We need the lid of a toy quadcopter, the face buyers see; it must look metallic. Heights are from the floor, origin at the rotor centre, camera toward −y; all mm.

- Motors: 6.0 diameter, tops at z 18.9, at (±16, ±16). Propeller hubs, 2.6 across, start at z 19.8; blades sweep above z 22.
- Flight board: top z 13.3; edge 4.5 round motors, hollow sides radius 16.5, waist 21.8; notched at the camera, 10.4 wide, back to y −9.6, then 6.4 wide to y −8.05.
- Lower shell: a spring bar outside each motor, 4.78 from its axis, underside z 14.0.
- Screws: 1.2 diameter, rising to z 17.3 at (±10.75, ±10.75).
- Video board: 16 square, centred at y 0.5, top z 17.1, 0.65 W. It is only plugged in, and falls throw it upward with up to 9 N. Its red light, at (0, 4.8), must show.
- Camera: lens 4.7, axis z 12.5, face y −13.1; its holder, 5.2 square on the same axis, runs from y −10.35 to −8.15.
- Switch: on the −x side, 6.7 long, 1.4 high.

Tools open straight. Yearly need: 100,000.

At 100,000 a year with straight-opening tools, I mould it in ABS and spray it metallic. The core forms every opening from below.

The dome peaks at 21.6 mm, under the blades. Each motor cap has its underside at 19.1 mm, so the motor is trapped with 0.2 mm of end play, and a 3.8 mm hole clears the hub. Walls are generally 0.9 mm, but only about 0.8 mm round the caps, so filling there needs checking.

Four pins end 0.3 mm above the video board and keep it plugged in. If one 1 mm tip took all 9 N, it would see 9/0.785 = 11 MPa, which ABS bears. Three slots in the rear band let in cooling air, and a 1 mm hole shows the red light.

The lug at each motor reaches 0.2 mm under the spring bar, with a 45° ramp so that a pull releases it. The screw bosses have 0.95 mm pilots, 4.5 mm deep.

The part in CadQuery (millimetres):

```python
"""Upper shell."""

import math
import cadquery as cq

ARM = 16  # half the rotor square
REACH = ARM * math.sqrt(2)  # centre to rotor
WAIST, SIDE_R = 10.9, 16.5  # half width at the middle of a side; radius of the hollow sides
POD_R, NECK_R = 4.5, 0.8  # pods at the seam, and their blend into the arms
SEAM_LOW, BOARD_T = 12.5, 0.8  # the flight board's edge shows between the shells
SEAM_HIGH = SEAM_LOW + BOARD_T
WALL = 0.9
DRAFT = 1
PLAY, GAP = 0.05, 0.1  # on each side of a motor in its seats, and of the camera in its cradle
STACK = 0.2  # play where the sizes of two pieces add up
BAND_DRAFT = 2
DOME = [(0, 21.6), (4, 21.37), (8, 20.65), (12, 19.6), (16, 18.75), (20, 18.1), (24, 17.6)]  # radius, height; runs out as the arms' ridges
FLANK_RUN = 3.5  # a flank's rise is taken over this run
FLANK = [(0, 17.1, 3.3), (12, 17.0, 3.05), (24, 16.75, 2.8), (36, 16.35, 2.95), (48, 15.95, 3.15), (60, 15.65, 3.25)]  # angle along the side, height of its foot, rise
CREASE_R, BAND_R = 0.9, 0.5
STEP_Z, STEP_R = 17.8, 4.05  # shoulder under the motor cap
CAP_Z, CAP_T, CAP_HOLE, CAP_EDGE = 20, 0.9, 3.8, 0.4
CAP_R = 3.85
CATCH, LUG_H, LUG_W = 0.2, 0.5, 1.8  # lug under each loop; 2.3 N spring the loop over it, at 0.8% strain in the bar and 2% in the blends of its roots
LIGHT_AT, LIGHT_HOLE = (0, 4.8), 1.0  # the video link's red light shines through the dome
VENT_W, VENT_H, VENT_PITCH = 1.4, 2.2, 2.8  # three slots in the rear band let air in under the Wi-Fi board; it leaves at the switch
KEEL_Z = 10.2
LOOP_IN = 4.75
BAR_LOW = SEAM_HIGH + LUG_H + CATCH  # the bar rests on the lug's 45 degree ramp, so a pull opens it
SCREW_AT = 15.2  # from the centre, along the arm
SCREW_D = 1.2
SCREW_L = 6
HEAD_H = 1.0
SCREW_Z = KEEL_Z + HEAD_H + 0.1  # where the head bears
BOSS_D, PILOT_D = 2.8, 0.95
PILOT_L = SCREW_Z + SCREW_L + 0.5 - SEAM_HIGH
LENS_D = 4.7
LENS_Y = -13.1
BARREL_TIP, BARREL_ROOT, BARREL_EDGE = 3.35, 3.45, 0.4  # radii of the surround
BROW_W, BROW_Y, BROW_Z = 7.2, -11.3, 16.5  # the block that the surround stands on
TONGUE_W, TONGUE_Y = 10, -9.8  # here the upper shell comes down past the board
HOLDER_W = 5.2
HOLDER_Y = BROW_Y + WALL + PLAY
MOTOR_D = 6
SEAT_Z = CAP_Z - CAP_T  # underside of the cap
SWITCH_X = -10.2
SWITCH_L = 6.7
SWITCH_H = 1.4
HEADER_H = 1.0
PLUG_H = 2.0
WIFI_Z = SEAM_HIGH + PLUG_H + HEADER_H
WIFI_TOP = WIFI_Z + BOARD_T
KEEPERS = [(-7.0, 7.8), (7.0, 7.8), (7.1, -6.7), (-4.6, -6.8)]  # four pins of the dome, over bare board, keep the Wi-Fi board plugged in a crash
KEEPER_D, KEEPER_Z = 1.0, WIFI_TOP + 0.3


def lean(height, angle=DRAFT):
    return height * math.tan(math.radians(angle))


def on_arms(body, distance):
    """The body at a place on each arm, with its x pointing outward."""
    return cq.Workplane().polarArray(distance, 45, 360, 4).eachpoint(lambda place: body.val().moved(place))


def on_sides(body):
    """The body at the centre of each hollow side, with its x pointing at the shell."""
    return cq.Workplane().polarArray(-WAIST - SIDE_R, 0, 360, 4).eachpoint(lambda place: body.val().moved(place))


def turned(profile, arc=360):
    """A profile of (radius, z) revolved about z, evenly to both sides of +x."""
    return (
        cq.Workplane("XZ")
        .polyline(profile)
        .close()
        .revolve(arc, (0, 0, 0), (0, 1, 0))
        .rotate((0, 0, 0), (0, 0, 1), -arc / 2)
    )


def drafted(length, width, z0, z1, at=(0, 0), taper=DRAFT):
    """A block of these sizes at z0 that narrows toward z1."""
    return cq.Workplane("XY", origin=(*at, z0)).rect(length, width).extrude(z1 - z0, taper=taper)


def necks(body, low, high):
    """The edges between these heights where an arm runs into its pod."""
    def at_pod(edge):
        x, y, z = (abs(v) for v in edge.positionAt(0.5).toTuple())
        return low < z < high and CAP_R < math.hypot(x - ARM, y - ARM) < POD_R + 0.1 and x + y < 2 * ARM - 2
    return body.edges().filter(lambda e: e.geomType() == "BSPLINE" and at_pod(e))


def flank(wall):
    """What lies above one sloping flank, about the centre of its side."""
    sections = []
    for angle, foot, rise in [(-a, f, r) for a, f, r in FLANK[:0:-1]] + FLANK:
        slope = rise / FLANK_RUN
        z = foot - wall * math.hypot(1, slope)
        c, s = math.cos(math.radians(angle)), math.sin(math.radians(angle))
        outline = [(SIDE_R - 1, z - slope), (SIDE_R + 7, z + 7 * slope), (SIDE_R + 7, 26), (SIDE_R - 1, 26)]
        sections.append(cq.Wire.makePolygon([cq.Vector(r * c, r * s, h) for r, h in outline], close=True))
    return cq.Workplane(obj=cq.Solid.makeLoft(sections))


def across(body):
    """The edges that run from pod to pod, from the lowest up."""
    return body.edges().filter(lambda e: e.Length() > 2 * WAIST).sort(lambda e: e.positionAt(0.5).z)


def canopy(wall):
    """Dome, flanks and bands of the upper shell; with a wall, the room under them."""
    floor = SEAM_LOW - wall
    crown = [(r, z - wall * (1 + 0.4 * min(r / 12, 1) ** 2)) for r, z in DOME]
    foot, top = (SIDE_R + wall + lean(z - SEAM_HIGH, BAND_DRAFT) for z in (floor - 1, SEAM_HIGH + 10))
    side = turned([(0, floor - 1), (foot, floor - 1), (top, SEAM_HIGH + 10), (0, SEAM_HIGH + 10)])
    body = (
        cq.Workplane("XZ")
        .spline(crown, tangents=[(1, 0), (1, -0.12)])
        .lineTo(crown[-1][0], floor)
        .lineTo(0, floor)
        .close()
        .revolve(360, (0, 0, 0), (0, 1, 0))
        .rotate((0, 0, 0), (0, 0, 1), 45)
        .intersect(cq.Workplane("XY").circle(REACH - 1).extrude(30))
        .cut(on_sides(side))
        .cut(on_sides(flank(wall)))
    )
    if not wall:
        body = across(body)[-4:].fillet(CREASE_R)
    return across(body)[4:8].fillet(BAND_R)


def surround():
    """Half of the barrel round the lens, and the block that it stands on."""
    barrel = (
        cq.Workplane("XY", origin=(0, 0, SEAM_LOW))
        .polyline([(0, LENS_Y), (BARREL_TIP, LENS_Y), (BARREL_ROOT, BROW_Y + 0.3), (0, BROW_Y + 0.3)])
        .close()
        .revolve(180, (0, 0, 0), (0, -1, 0))
        .faces("<Y")
        .edges("%CIRCLE")
        .fillet(BARREL_EDGE)
    )
    block = drafted(BROW_W, 4, SEAM_LOW, BROW_Z, at=(0, BROW_Y + 2)).edges("not <Z").fillet(0.3)
    return barrel.union(block)


def cradle():
    """Room for the camera's lens and holder in the shell."""
    deep = HOLDER_W / 2 + GAP
    return (
        cq.Workplane("XZ", origin=(0, LENS_Y, SEAM_LOW))
        .circle(LENS_D / 2 + GAP)
        .extrude(-4)
        .union(drafted(HOLDER_W + 2 * GAP + 0.1, 4, SEAM_LOW - 1, SEAM_LOW + deep, at=(0, HOLDER_Y - GAP + 2), taper=0.6))
    )


def upper_parting():
    """All that lies below the upper shell's rim."""
    tongue = cq.Workplane("XY", origin=(0, TONGUE_Y - 3, SEAM_LOW)).rect(TONGUE_W, 6).extrude(2)
    return cq.Workplane("XY", origin=(0, 0, SEAM_HIGH)).rect(70, 70).extrude(-15).cut(tongue)


def upper_skin():
    tip, back = LOOP_IN + lean(BAR_LOW - SEAM_LOW) + CATCH, STEP_R
    lug = turned([(back, SEAM_HIGH), (tip, SEAM_HIGH), (tip, SEAM_HIGH + LUG_H), (back, SEAM_HIGH + LUG_H + tip - back)], arc=math.degrees(LUG_W / tip))
    pod = (
        cq.Workplane("XZ")
        .moveTo(POD_R, SEAM_HIGH)
        .threePointArc(((POD_R + STEP_R) / 2 + 0.08, (SEAM_HIGH + STEP_Z) / 2), (STEP_R, STEP_Z))
        .lineTo(CAP_R + lean(CAP_Z - STEP_Z), STEP_Z)
        .lineTo(CAP_R, CAP_Z)
        .lineTo(0, CAP_Z)
        .lineTo(0, SEAM_HIGH)
        .close()
        .revolve(360, (0, 0, 0), (0, 1, 0))
        .faces(">Z")
        .edges()
        .fillet(CAP_EDGE)
        .union(lug)
    )
    skin = canopy(0).union(surround()).cut(upper_parting()).union(on_arms(pod, REACH))
    return necks(skin, SEAM_HIGH + 0.2, STEP_Z - 0.1).fillet(NECK_R)


def upper_room():
    """The hollow of the upper shell, with its bosses, seats and openings."""
    seat = MOTOR_D / 2 + PLAY
    pod = turned([(0, SEAM_LOW), (POD_R - WALL + 0.1, SEAM_LOW), (seat + lean(2), SEAT_Z - 2), (seat, SEAT_Z), (CAP_HOLE / 2, SEAT_Z), (CAP_HOLE / 2 - lean(CAP_T), CAP_Z), (0, CAP_Z)])
    boss = turned([(0, SEAM_HIGH), (BOSS_D / 2, SEAM_HIGH), (BOSS_D / 2 + lean(7), SEAM_HIGH + 7), (0, SEAM_HIGH + 7)])
    pilot = turned([(0, SEAM_LOW), (SCREW_D / 2, SEAM_LOW), (SCREW_D / 2, SEAM_HIGH), (PILOT_D / 2, SEAM_HIGH + 0.2), (PILOT_D / 2, SEAM_HIGH + PILOT_L), (0, SEAM_HIGH + PILOT_L)])
    room = canopy(WALL).cut(on_arms(boss, SCREW_AT)).union(on_arms(pilot, SCREW_AT))
    for x, y in KEEPERS:
        room = room.cut(cq.Solid.makeCone(KEEPER_D / 2, KEEPER_D / 2 + lean(4), 4, cq.Vector(x, y, KEEPER_Z)))
    room = (
        room.union(on_arms(pod, REACH))
        .union(cradle())
        .union(drafted(5, SWITCH_L + 2 * STACK + 0.1, SEAM_LOW, SEAM_HIGH + SWITCH_H + STACK, at=(SWITCH_X, 0)))
    )
    for x in (-VENT_PITCH, 0, VENT_PITCH):
        room = room.union(drafted(VENT_W, 3, SEAM_LOW, SEAM_HIGH + VENT_H, at=(x, WAIST - WALL / 2)))
    return room.union(cq.Solid.makeCone(LIGHT_HOLE / 2 + lean(3), LIGHT_HOLE / 2, 3, cq.Vector(*LIGHT_AT, CAP_Z - 1)))


result = upper_skin().cut(upper_room())
```
